Under an LED board in an underwater lamp, 14 W must pass into an aluminium floor with no more than 3 K of loss, while live copper at 24 V on the board's underside stays insulated from the metal. The board is 40 mm in diameter and lies in a pocket of 42 mm. Two M2.5 screws, 32 mm apart, hold it down through the layer between. Two wires of 1.5 mm, 4.2 mm apart, come up at the centre through a 9.9 mm hole in the floor. The yearly need is 240 pieces.

Paste would carry the heat but would not surely insulate, so I use a ceramic-filled silicone sheet of 3 W/mK that stands 4 kV.

It is 0.5 mm thick and the screws press it to about 0.44 mm. Over the 1,170 mm² where board and floor meet, that is 0.00044 / (3 × 0.00117) = 0.125 K/W, or 1.8 K at 14 W.

The disc is 41.5 mm in diameter. It stands 0.75 mm out all round the board, so copper at the rim does not face bare metal, and it still drops into the pocket. The middle hole is 8 mm: the wires pass, and the sheet covers the sharp edge of the floor's wider hole. Two 2.7 mm holes clear the screws.

A laser cuts it from sheet, which needs no tool.

The model, in build123d:

```python
"""Thermal pad."""

from build123d import *

CLEAR = {2: 2.4, 2.5: 2.7, 3: 3.4, 4: 4.5, 5: 5.5, 6: 6.6, 8: 9, 10: 10.5}
LED_POCKET = 42
LED_BOLTS = 32
PAD_T = 0.5
PAD_BORE = 8


def pair(distance):
    return [(-distance / 2, 0), (distance / 2, 0)]


def thermal_pad_profile():
    with BuildSketch() as profile:
        Circle(LED_POCKET / 2 - 0.25)
        Circle(PAD_BORE / 2, mode=Mode.SUBTRACT)
        with Locations(pair(LED_BOLTS)):
            Circle(CLEAR[2.5] / 2, mode=Mode.SUBTRACT)
    return profile.sketch


with BuildPart() as sheet:
    extrude(thermal_pad_profile(), PAD_T, dir=(0, 0, 1))

result = sheet.part
```
